The 10 litre tank of a crop sprayer empties through its lowest point. A screw cap there holds a strainer, and this part gives the cap its thread.

Datum: the tank's outer face; distances run away from the tank.

- The tank is HDPE with a 3 mm wall and a 25 mm hole.
- The joint to the tank is permanent and tight, with nothing standing proud inside that would hold liquid back.
- The cap has an internal M40 x 2 thread and is 14.6 mm deep. Its flat gasket, 33 mm inside and 1.6 mm thick when squeezed, seals on this part's end face. The cap's rim must stay clear of the tank.
- The strainer, 18.4 mm in diameter, passes through with the cap.
- Farm chemicals; opened by hand every day.
- 300 a year.

HDPE bonds reliably only to itself, so the neck is HDPE too and is spin welded to the tank. At 300 a year I turn it from tube, which spares a mould with a threaded cavity.

It stands 16 mm high. With the gasket squeezed, the cap's rim then stops 16 + 1.6 - 14.6 = 3 mm from the tank, so the gasket takes the force and not the rim. The M40 x 2 thread has a chamfered start, which leaves a flat ring outside the gasket's bore for the seal.

The bore is 19 mm and lets the 18.4 mm strainer through. A spigot of 24.7 mm centres the neck in the tank's hole while it spins. It is 2 mm long. The weld sinks the neck by about 0.5 mm, so a spigot of 3 mm, as long as the wall is thick, would end up that far proud inside and hold liquid back; this one ends 0.5 mm below the tank's floor. The cap's rim, 0.5 mm nearer after the weld, still clears the tank by 2.5 mm.

At the foot a relief, 2.5 mm wide and 2 mm high, takes the weld's flash, which would otherwise creep into the thread. The ring left for the weld is 35 mm across.

The model, in build123d:

```python
"""Sump neck."""

from build123d import *

TANK_WALL = 3
SPIGOT_L = TANK_WALL - 1  # the weld sinks the neck by 0.5, and the spigot still ends below the tank's floor
TRAP_W, TRAP_H = 2.5, 2  # a relief at the neck's foot takes the spin weld's flash
SUMP_D, SUMP_H, SUMP_OPENING, SUMP_HOLE, SUMP_PITCH, SPIGOT_PLAY = 40, 16, 19, 25, 2, 0.3


def lathe(profile, axis=Axis.Z, mode=Mode.ADD):
    """Revolves a profile of (radius, place along the axis)."""
    plane = Plane((0, 0, 0), x_dir=(0, 1, 0), z_dir=(0, 0, -1)) if axis == Axis.X else Plane.XZ
    with BuildSketch(plane) as half:
        Polygon(*profile, align=None)
    revolve(half.sketch, axis, mode=mode)


def neck_outside(d, height, pitch, hole):
    """A threaded neck that stands on the tank's wall at z = 0, its spigot in the hole."""
    r, chamfer, spigot = d / 2, 0.7 * pitch, (hole - SPIGOT_PLAY) / 2
    return [(r - chamfer, height), (r, height - chamfer), (r, TRAP_H), (r - TRAP_W, TRAP_H), (r - TRAP_W, 0), (spigot, 0), (spigot, 0.5 - SPIGOT_L), (spigot - 0.5, -SPIGOT_L)]


with BuildPart() as neck:
    lathe([(SUMP_OPENING / 2, SUMP_H), *neck_outside(SUMP_D, SUMP_H, SUMP_PITCH, SUMP_HOLE), (SUMP_OPENING / 2, -SPIGOT_L)])

result = neck.part
```
